Carriages run inside an aluminium track on grooved steel rollers. Aluminium would wear under them, so each side of the track needs a running surface of its own.

The rollers' grooves fit a 12 mm round. This track section is 4,030 mm long and has an open round seat along each inner wall; its lip is rolled over the inserted piece and grips it along the whole length. At one end the running surface continues on the next section, which dowels hold in line. The other end lies beyond the carriages' travel.

Count on 0.7 kN a roller when only two of a carriage's six bear. Speed is up to 1.5 m/s, with grinding dust about. Forty a year.

Rolling contact on a small groove needs a hard, smooth and exactly round surface. Hardened and ground 12 mm shafting has all three as bought, so nothing is left but cutting it to length.

The rod is 4,030 mm long, the same as its track section, so the two joints fall together and the dowels that align the tracks also align the rods.

The rolled lip holds it everywhere, so the rod needs no screws. That avoids drilling hardened steel and leaves no holes in the running surface.

Both ends have a 0.4 mm chamfer, ground with the wheel because the skin is too hard to turn easily. At the joint it leads the rollers from one rod to the next.

The part in FreeCAD (millimetres):

```python
"""Idler rod."""

import FreeCAD as App
import Part
from FreeCAD import Vector

TRACK_ENDS = [-8420, -4390, 210, 4810, 8490]
ROD_D = 12
ROD_CHAMFER = 0.4  # leads the rollers over the joints
X = Vector(1, 0, 0)


def barrel(d, start, along, length):
    return Part.makeCylinder(d / 2, length, start, along)


def track_length(index):
    return TRACK_ENDS[index + 1] - TRACK_ENDS[index]


index = 0

rod = barrel(ROD_D, Vector(0, 0, 0), X, track_length(index))
end_edges = [e for e in rod.Edges if isinstance(e.Curve, Part.Circle)]
result = rod.makeChamfer(ROD_CHAMFER, end_edges)

Part.show(result)
```
